This bar carries 16 kA through an oil-filled transformer bushing and ties its stack together. Heights are from its lower end.

- Winding leads: two packs facing each other 200 mm apart, each 3 × 2 M12 at 40 mm pitch, centred at 75.
- Split ring, bore 224.4, 24 thick, underside at 126; it pulls down with up to 76 kN.
- Two sliding O-rings, bore 238, cord 5, pushed on from below; they run on 240 mm diameter between 207 and 227.
- Paper wound on 240 mm diameter, 245 to 565.
- Top ring, bore 240.2, from 719 to 750, level with the bar's top; oil-tight, full current.
- M16 × 1.5 filling plug in the top. Oil stands at 650 round the bar and must be dipped and sampled from there.
- About 770 W must leave mostly into 90 °C tank oil round the lowest 125 mm.
- 300 a year.

Heat decides the form. At 50 Hz the current stays in the outer 14 mm, but a solid bar gives 45,200 mm² to lead heat downward. I choose 6101-T6, a conductor alloy that welds, turned from round bar and then milled.

The lower end has two flats for the leads. Between them, 34 slots, 5 mm wide and up to 18.5 deep, form cooling fins.

Below the seals the bar is 237 mm, so the 238 mm O-rings pass freely. A 5 mm taper then opens them to 240. The ring groove is 224 mm in diameter and 24.3 wide; the bar there sees 76,000 / 39,400 = 1.9 MPa.

A 12 mm bevel at the top edge takes the weld to the ring. Under the plug, a 14.5 mm well goes 140 deep. Cross holes at 620 and 700 join it to the oil room below and above the oil level, so the well shows the true level.

CAD program (CadQuery, mm):

```python
"""Conductor."""

import math

import cadquery as cq

EDGE = 1.5  # chamfer of rims
OIL_SHELL_H, AIR_SHELL_H = 152, 260
CUSHION_T = 1
RETAINER_Z = 126
RETAINER_T = 24
GLAND_Z = 187
GLAND_T = 17
SUPPORT_T = 19
FLANGE_H = 90
SUPPORT_Z = GLAND_Z + GLAND_T
OIL_SHELL_Z = SUPPORT_Z + SUPPORT_T + CUSHION_T
FLANGE_Z = OIL_SHELL_Z + OIL_SHELL_H + CUSHION_T
AIR_SHELL_Z = FLANGE_Z + FLANGE_H + CUSHION_T
TOP_RING_Z = AIR_SHELL_Z + AIR_SHELL_H + CUSHION_T
BARREL_R = 120
FOOT_R = 118.5  # the conductor seals pass clear over the oil terminal's edges
GROOVE_R, GROOVE_W, LEAD_IN = 112, RETAINER_T + 0.3, 5
TOP_RING_T = 21
WELD_BEVEL = 12  # at the bar's top edge, filled by the seam; the bevel for the seam below is in the top ring
DECK_Z = TOP_RING_Z + TOP_RING_T
HOLE_PITCH = 40
M12 = 12
M12_CORE = 10.2
M12_DEPTH, RUN_OUT = 24, 6  # a blind thread, and what is drilled past one
OIL_HOLES, OIL_HOLES_Z = (3, 2), 75
FLATS_ACROSS, FLAT_H = 200, 116
SLOTS, SLOT_STEP, SLOT_W, SLOT_L, SLOT_Z = 17, 5.5, 5, 108, 67
SLOT_DEPTH = 20
SLOT_ANGLES = [side + (k - SLOTS // 2) * SLOT_STEP for side in (90, 270) for k in range(SLOTS)]
PLUG_D = 16
PLUG_THREAD = 16
FINE_PITCH = 1.5
WELL_D, WELL_DEPTH = PLUG_D - FINE_PITCH, 140  # under the plug, to fill, to sample and to dip the level
OIL_WAY_D, OIL_WAY_ZS = 12, (620, 700)  # join the well to the room round the core, under and over the oil level


def radial(angle, r, z):
    """A workplane on the side, turned from the front by angle: its z points outward, its y upward."""
    c, s = math.cos(math.radians(angle)), math.sin(math.radians(angle))
    return cq.Workplane(cq.Plane(origin=(r * s, -r * c, z), xDir=(c, s, 0), normal=(s, -c, 0)))


BARREL_OUTLINE = [
    (FOOT_R - EDGE, 0), (FOOT_R, EDGE), (FOOT_R, RETAINER_Z), (GROOVE_R, RETAINER_Z),
    (GROOVE_R, RETAINER_Z + GROOVE_W), (FOOT_R, RETAINER_Z + GROOVE_W), (BARREL_R, RETAINER_Z + GROOVE_W + LEAD_IN),
    (BARREL_R, DECK_Z - WELD_BEVEL), (BARREL_R - WELD_BEVEL, DECK_Z)]

conductor = (
    cq.Workplane("XZ")
    .polyline([(0, 0), *BARREL_OUTLINE, (0, DECK_Z)])
    .close()
    .revolve(360, (0, 0, 0), (0, 1, 0))
)

for a in (0, 180):
    # contact flats
    conductor = conductor.cut(
        radial(a, FLATS_ACROSS / 2, FLAT_H / 2)
        .box(2 * BARREL_R, FLAT_H, BARREL_R, centered=(True, True, False))
    )
    for d, depth in ((M12, M12_DEPTH), (M12_CORE, M12_DEPTH + RUN_OUT)):
        conductor = conductor.cut(
            radial(a, FLATS_ACROSS / 2, OIL_HOLES_Z)
            .rarray(HOLE_PITCH, HOLE_PITCH, *OIL_HOLES)
            .circle(d / 2)
            .extrude(-depth)
        )

for a in SLOT_ANGLES:  # cooling fins
    conductor = conductor.cut(
        radial(a, BARREL_R, SLOT_Z).slot2D(SLOT_L, SLOT_W, 90).extrude(-SLOT_DEPTH)
    )

deck = cq.Workplane("XY", origin=(0, 0, DECK_Z))
conductor = (
    conductor
    .cut(deck.circle(PLUG_D / 2).extrude(-PLUG_THREAD))
    .cut(deck.circle(WELL_D / 2).extrude(-WELL_DEPTH))
)
for z in OIL_WAY_ZS:
    conductor = conductor.cut(radial(0, BARREL_R, z).circle(OIL_WAY_D / 2).extrude(-BARREL_R))

result = conductor
```
